Subject: the roof over the electronics of a racing quadcopter, 1,500 a year. It ties four standoffs together and carries two accessories.

From the frame's centre, x forward:

- Standoffs at (±27.5, ±14), each with an M3 screw from above. Their end faces are rings of 5.0 mm outside and 3.4 mm inside, pressed with about 1,500 N.
- A video transmitter hangs underneath on a 20 mm square of M2 screws. Models without holes are tied on.
- A soft fin sits on the front. The front M3 screws hold it, with an M2 screw at (11, 0) that needs a thread in or under this plate. We buy a press nut for it, with a knurled shank of 3.3 x 2 mm and a flange 0.6 mm high.
- A soft camera pod closes the front, from x = 31 forward. Its hood is cut to follow this plate's edge, 0.1 mm clear, and its sleeves on the front standoffs end under the plate.
- An antenna tube rises at the tail, behind x = -32 and within 7 mm of the middle line.

Expect knocks from upside-down landings. Cost matters, and carbon or glass laminate is not available.

Nothing here needs depth, so the plate is 2 mm phenolic laminate routed in one set-up. Its thickness also matches the press nut's 2 mm shank.

Four 3.2 mm holes take the standoff screws, and four 2.2 mm holes on a 20 mm square take the transmitter. Eight narrow slots let ties pass round a transmitter without holes.

The fin's nut is pressed from below into a 3.2 mm hole, 0.1 mm under its shank. Its flange hangs 0.6 mm below, and the screw pulls it against the plate.

At the tail the outline drops back to x = -28.2 in the middle, so the antenna tube has room, while two horns run on beside it. The sides draw in to 13 mm off the middle line at the waist. The upper rim has a 0.4 mm chamfer.

The weak point is pressure at the standoffs: 1,500 N on a 10.6 mm² ring is about 140 MPa, so a test must show whether the laminate holds its clamp.

The part in build123d (millimetres):

```python
"""Top plate."""

from build123d import *

POST_X, POST_Y = 27.5, 14
QUARTERS = [(1, 1), (1, -1), (-1, -1), (-1, 1)]  # front left, front right, rear right, rear left
POSTS = [(sx * POST_X, sy * POST_Y) for sx, sy in QUARTERS]
M3_CLEAR = 3.2
M2_CLEAR = 2.2
NUT_HOLE = M3_CLEAR
PLATE = 2
EDGE = 0.4  # chamfer round the upper rim
TOP_WAIST = (10.5, 13, 10)
TOP_NOSE = [(31, 9, 1.5), (34.6, 12.4, 1), (32.3, 17.5, 2.5), (26.8, 19.1, 4)]  # the fin's base and the pod follow it
TOP_TAIL = [(-28, 18.9, 3), (-34.9, 13.6, 1.3), (-30.4, 10.4, 4), (-30.2, 6.2, 1.2), (-28.2, 4.9, 1.5)]
VTX_SQUARE = 20  # video transmitter pattern, M2
SLOT_R = 0.8
TOP_SLOTS = [[(-8, 2.6), (-8, 4.6), (-20.9, 4.6), (-24, 7.7), (-26.8, 7.7), (-21.7, 2.6)],
             [(-13.8, 8.7), (-13.8, 10.7), (-22.6, 10.7), (-20.6, 8.7)],
             [(13.5, 3), (15.3, 3), (15.3, 10.1), (13.5, 10.1)],
             [(18.2, 3), (20, 3), (20, 12.8), (18.2, 11.2)]]
FIN_SCREW_X = 11


def outline(corners, plane=Plane.XY):
    """A face bounded by straight lines, each corner rounded to its own radius."""
    with BuildSketch(plane) as face:
        with BuildLine():
            FilletPolyline(*[c[:2] for c in corners], radius=[c[2] if len(c) > 2 else 0 for c in corners], close=True)
        make_face()
    return face.sketch


def flipped(corners, sx, sy):
    """The corners mirrored into another quarter, still in the same sense."""
    return [(sx * x, sy * y, *r) for x, y, *r in corners][::sx * sy]


def both_sides(left):
    return [*left, *flipped([c for c in left if c[1]], 1, -1)]


def both_ends(front):
    return [*front, *flipped(front, -1, 1)]


def top_rim(part):
    return part.faces().sort_by(Axis.Z)[-1].outer_wire().edges()


def top_outline():
    return outline(both_sides([*TOP_NOSE, *both_ends([TOP_WAIST]), *TOP_TAIL]))


def top_slots():
    with BuildSketch() as slots:
        for corners in TOP_SLOTS:
            for sy in (1, -1):
                add(outline(flipped([(x, y, SLOT_R) for x, y in corners], 1, sy)))
    return slots.sketch


with BuildPart() as plate:
    extrude(top_outline(), PLATE)
    chamfer(top_rim(plate), EDGE)
    extrude(top_slots(), PLATE, mode=Mode.SUBTRACT)
    with Locations(*POSTS):
        Hole(M3_CLEAR / 2)
    with GridLocations(VTX_SQUARE, VTX_SQUARE, 2, 2):
        Hole(M2_CLEAR / 2)
    with Locations((FIN_SCREW_X, 0)):
        Hole(NUT_HOLE / 2)

result = plate.part
```
